Thirteen steel frames slide into a rack and must come to rest centred, against one stop at each side. One design should serve both sides.
- Datum: the corner where the wall's inner face meets the shelves' flat rear ends, at mid-height. Sizes in mm.
- Frames: 400 round, cut to 380 across four flats (front, back and sides), and 1.5 thick, stacked from 60.5 below to 61 above the datum. Their centres lie 190.7 in from the wall face and 91.4 in front of the shelf ends.
- Wall: 4.8 thick, with holes for countersunk M3 × 12 screws, 5 behind the shelf ends, 45 above and below the datum.
- The pocket runs from 74 below to 72 above, with a 3.5 radius in its lower front corner.
- Load: 5.7 kg of frames with the rack tipped on its back.
- Must not mark the frames or corrode; it wears and gets replaced.

Steel rims will knock against this part all day, so it's acetal: softer than the frames, slippery, and unharmed by water. Flat bar sawn to length needs only one milled face and two holes.

The bar is 16 × 10 mm and 140 mm tall. That covers every frame and keeps its ends clear of the pocket's 3.5 mm corner. The inner front edge is bevelled at 28° to the wall, over 6 mm of depth. That is the slope of a 200 mm radius rim where it meets the bar, so each frame bears on the face and not on a corner. With a second stop opposite, the two bevels make a vee that pushes the frame to the middle.

Both M3 holes sit at equal distances from mid-height, so the same piece stood on its head fits the other wall. They are tapped 9 mm deep, for the 7.2 mm of screw that comes through.

The model, in CadQuery:

```python
"""Rear stop. The right stop, origin halfway up its front edge at the wall; the left one stands on its head."""

from math import radians, tan
import cadquery as cq

M3 = 3
M3_CORE = 2.5
TAP_DEPTH, CORE_EXTRA = 9, 2
STOP_W = 16
STOP_T = 10
STOP_H = 140
STOP_Z = 92
STOP_SCREW_Z = (STOP_Z - 45, STOP_Z + 45)
BEVEL_L, BEVEL_ANGLE = 6, radians(28)  # lies flat on the frames' rims
BEVEL_W = BEVEL_L * tan(BEVEL_ANGLE)
STOP_SECTION = [(0, 0), (0, STOP_T), (-STOP_W, STOP_T), (-STOP_W, BEVEL_L), (BEVEL_W - STOP_W, 0)]


def tapped_holes(places, d, core, depth):
    """The room of blind tapped holes at the places (y, z), leftwards from x = 0."""
    return (
        cq.Workplane("YZ")
        .pushPoints(places)
        .circle(d / 2)
        .extrude(-depth)
        .pushPoints(places)
        .circle(core / 2)
        .extrude(-(depth + CORE_EXTRA))
    )


holes = tapped_holes([(STOP_T / 2, z - STOP_Z) for z in STOP_SCREW_Z], M3, M3_CORE, TAP_DEPTH)
stop = (
    cq.Workplane("XY")
    .polyline(STOP_SECTION)
    .close()
    .extrude(STOP_H / 2, both=True)
    .cut(holes)
)

result = stop
```
